The air brake of a tilting rotary table needs a rear cover that also forms the inner wall of its pressure room. Measure forward from the brake cylinder's rear face, in millimetres. The cylinder's 172 H7 bore is 19 deep; its flange has eight 5.5 holes on a 188 circle, over M5 threads in the casting. With the brake open, the rear piston (87 bore) rests on your part at 7.5. The front piston's 86 H7 bore, with an O-ring at 34, slides 0.6 on it. An 80 hub turns through the middle in oil, its seal track starting at −0.6; a brake disc turns at 40.8. An 80 × 100 × 10 lip seal must keep the oil in. Air at 7 bar loads your part and pushes the cylinder rearward with 11 kN. Room: 200 across, 7 behind the datum. We need 600 a year, two per table.

Cover, seal seat and piston guide are one turning in C45. Spigot and guide sleeve are cut in one chucking, so the front piston runs true to the cylinder.

- **Spigot:** 171.96 mm, with an O-ring groove that keeps the air in the cylinder.
- **Sleeve:** 85.88 mm outside, for 0.12 mm of play in the piston, and 81 mm inside, 0.5 mm clear of the hub all round. It ends 1.8 mm short of the disc. Air at 7 bar loads its 2.44 mm wall with only 0.7 × 43/2.44 = 12 MPa. A cone at its tip leads the piston's O-ring on.
- **Flange:** 7 mm thick. Air pushes on the plate with 0.7 × π/4 × (172² − 86²) = 12.2 kN. With the cylinder's 11 kN, each of the eight M5 screws carries 2.9 kN. Their heads are sunk 5 mm, so nothing stands out behind.
- **Seal seat:** 100 mm bore, open to the rear, so the seal can be changed with the plate in place.

CAD program (FreeCAD, mm):

```python
"""Rear plate. z points forward; the cylinder's rear face, from which the brief measures, is at z = -69."""

import FreeCAD as App
import Part
from FreeCAD import Vector
from math import cos, radians, sin


def polar(r, angle):
    return r * cos(radians(angle)), r * sin(radians(angle))


def circle(d, count, z, start=0):
    return [Vector(*polar(d / 2, start + 360 * k / count), z) for k in range(count)]


SPIGOT_PLAY = 0.04
PISTON_PLAY = 0.12
STATIC_GROOVE = 1.95
GROOVE_WIDTH = 3.15
O_RING_CONE, CONE_SLOPE = 0.7, 2  # a lead-in is twice as long as it rises
EDGE = 0.5
BOX_REAR = -76
HUB_D = 80
PLATE_D = 200
PLATE_SEAT = -69
REAR_SEAL = -65.5
REAR_PISTON_D = 172
REAR_PISTON_BACK = -61.5
GUIDE_D = 86

plate_r = (PLATE_D - 0.4) / 2
spigot_r = (REAR_PISTON_D - SPIGOT_PLAY) / 2
spigot_end = REAR_PISTON_BACK - 1
groove_r = REAR_PISTON_D / 2 - STATIC_GROOVE
groove_z = -65.7
guide_r = (GUIDE_D - PISTON_PLAY) / 2
guide_end = -30
bore_r = (HUB_D + 1) / 2
seal_r = 100 / 2

# Half section, with a chamfer or a cone at each outer corner
section = [
    (plate_r - EDGE, BOX_REAR),
    (plate_r, BOX_REAR + EDGE),
    (plate_r, PLATE_SEAT - EDGE),
    (plate_r - EDGE, PLATE_SEAT),
    (spigot_r, PLATE_SEAT),
    # O-ring groove
    (spigot_r, groove_z - GROOVE_WIDTH / 2),
    (groove_r, groove_z - GROOVE_WIDTH / 2),
    (groove_r, groove_z + GROOVE_WIDTH / 2),
    (spigot_r, groove_z + GROOVE_WIDTH / 2),
    (spigot_r, spigot_end - EDGE),
    (spigot_r - EDGE, spigot_end),
    (152 / 2, spigot_end),
    (152 / 2, REAR_PISTON_BACK - EDGE),
    (152 / 2 - EDGE, REAR_PISTON_BACK),
    (guide_r, REAR_PISTON_BACK),
    (guide_r, guide_end - CONE_SLOPE * O_RING_CONE),
    (guide_r - O_RING_CONE, guide_end),
    # Bore, from the front to the rear
    (bore_r + EDGE, guide_end),
    (bore_r, guide_end - EDGE),
    (bore_r, REAR_SEAL + EDGE),
    (bore_r + EDGE, REAR_SEAL),
    (seal_r, REAR_SEAL),
    (seal_r, BOX_REAR + EDGE),
    (seal_r + EDGE, BOX_REAR),
]
points = [Vector(r, 0, z) for r, z in section]
face = Part.Face(Part.makePolygon(points + points[:1]))
plate = face.revolve(Vector(0, 0, 0), Vector(0, 0, 1), 360)

# Screw holes with seats for the heads
holes = []
for p in circle(188, 8, BOX_REAR, 22.5):
    holes.append(Part.makeCylinder(9 / 2, 5, p))
    holes.append(Part.makeCylinder(5.5 / 2, PLATE_SEAT - BOX_REAR + 1, p))

result = plate.cut(holes)
Part.show(result)
```
